Design the clear cover for the electronics of a palm-sized robot; 20 a year. It comes off by hand for the USB plug and stays on when the robot topples.

Heights are from the top of the round deck it stands on, 80 mm across and 1.6 mm thick. Four sprung hooks of 0.6 mm wire, at 42°, 132°, 222° and 312°, reach in over the deck's edge from 40.8 to 38.4 mm radius. Their undersides rest at 1.7 mm; they give 4 N/mm upward and go solid after 0.8 mm. Each should press with about 1 N. The deck's edge has a notch from 153° to 170°, cut in to 38.3 mm radius, that can limit a turn.

Inside, pins reach 21.1 mm high at 21 mm radius, and a 4 mm lamp stands 9.2 mm high at 35.7 mm radius. Four posts at 45°, 135°, 225° and 315° end 1.9 mm above the deck, in nuts 1.3 mm high that reach out to 38.6 mm radius. An infrared beam leaves forward at 4.6 mm height. Keep the top below 50 mm.

A clear, thin shell at 20 a year suits vacuum forming: PETG drawn over a polished plug, with the rim and slots milled afterwards. The wall is 1 mm.

The lamp near the edge sets the shape. A dome of 39.5 mm radius, centred 1.9 mm above the deck, passes it with 0.4 mm to spare and tops out at 41.4 mm. Below it, a band 3.7 mm high with 3° of draft releases from the plug and gives the slots an almost upright wall.

Each hook enters a 2.3 mm gate and meets a 14° ramp. The ramp lifts it over a crest, and it drops 0.25 mm onto a level seat 2 mm up. There it is raised by 0.3 mm and presses with 0.3 x 4 = 1.2 N. At the crest it has risen 0.55 mm, still short of going solid.

A tab on the rim, 10° long and 1.4 mm deep, runs in the deck's 17° notch. It ends the 7° turn both ways, so the hooks never act as stops.

The model, in build123d:

```python
"""Dome."""

from math import asin, atan2, cos, degrees, radians, sin, tan
from build123d import *

DECK_D = 80
POST_ANGLES = (45, 135, 225, 315)
DOME_R, DOME_T, DOME_CENTRE = 39.5, 1, 1.9
BAND_H, BAND_STEP, BAND_DRAFT = 3.7, 0.5, 3
SLOT_Z, SLOT_W, SLOT_RUN_IN, SLOT_RUN_ON, GATE_W = 2, 1.5, 4.8, 1.1, 2.3  # the seat's height, width, lengths before and beyond the clip
SLOT_SLOPE, CREST_SLOPE, CREST_H = 14, 35, 0.3  # on the slot's middle line; the crest itself stands 0.25 over the seat
SLOT_MIDDLE, CREST_RUN = SLOT_Z + SLOT_W / 2, CREST_H / tan(radians(CREST_SLOPE))
GATES = [(run, SLOT_MIDDLE + CREST_H - (run - CREST_RUN) * tan(radians(SLOT_SLOPE))) for run in (SLOT_RUN_IN + (GATE_W - SLOT_W) / 2, SLOT_RUN_IN - (GATE_W - SLOT_W) / 2)]
SLOT_PATHS = [[(GATES[0][0], -SLOT_W), GATES[0], (CREST_RUN, SLOT_MIDDLE + CREST_H), (0, SLOT_MIDDLE), (-SLOT_RUN_ON, SLOT_MIDDLE)],
              [(GATES[1][0], -SLOT_W), GATES[1]]]  # middle lines: from gate to seat, and the gate's other side
STOP_ANGLES = (160, 170)
STOP_H = 1.4
CLIP_ANGLES = [angle - 3 for angle in POST_ANGLES]  # beside the posts, so that a driver reaches the nuts


def polar(r, angle):
    return r * cos(radians(angle)), r * sin(radians(angle))


def turned(profile):
    """The half section through (radius, z) corners, to be revolved about z."""
    with BuildSketch(Plane.XZ) as section:
        with BuildLine():
            Polyline(*profile, close=True)
        make_face()
    return section.sketch


def dome_body(inset=0):
    """The solid dome, inset by a wall's thickness for its room."""
    foot, radius, neck = DECK_D / 2 - inset, DOME_R - inset, BAND_H + BAND_STEP
    rise = degrees(asin((neck - DOME_CENTRE) / radius))
    with BuildPart() as body:
        with BuildSketch(Plane.XZ):
            with BuildLine():
                crown = CenterArc((0, DOME_CENTRE), radius, rise, 90 - rise)
                Polyline(crown @ 1, (0, 0), (foot, 0), (foot - BAND_H * tan(radians(BAND_DRAFT)), BAND_H), crown @ 0)
            make_face()
        revolve(axis=Axis.Z)
    return body.part


with BuildPart() as dome:
    add(dome_body())
    add(dome_body(DOME_T), mode=Mode.SUBTRACT)
    foot, flare = DECK_D / 2, STOP_H * tan(radians(BAND_DRAFT))
    revolve(turned([(foot - DOME_T, 0), (foot - DOME_T + flare, -STOP_H), (foot + flare, -STOP_H), (foot, 0)]).rotate(Axis.Z, STOP_ANGLES[0]),
            Axis.Z, STOP_ANGLES[1] - STOP_ANGLES[0])
    with BuildSketch(*[Plane((*polar(DOME_R, angle), 0), x_dir=polar(1, angle + 90), z_dir=polar(1, angle)) for angle in CLIP_ANGLES]):
        for path in SLOT_PATHS:
            for start, stop in zip(path, path[1:]):
                with Locations(Pos((Vector(start) + Vector(stop)) / 2)):
                    way = Vector(stop) - Vector(start)
                    SlotCenterToCenter(way.length, SLOT_W, rotation=degrees(atan2(way.Y, way.X)))
    extrude(amount=2 * DOME_T, both=True, mode=Mode.SUBTRACT)

result = dome.part
```
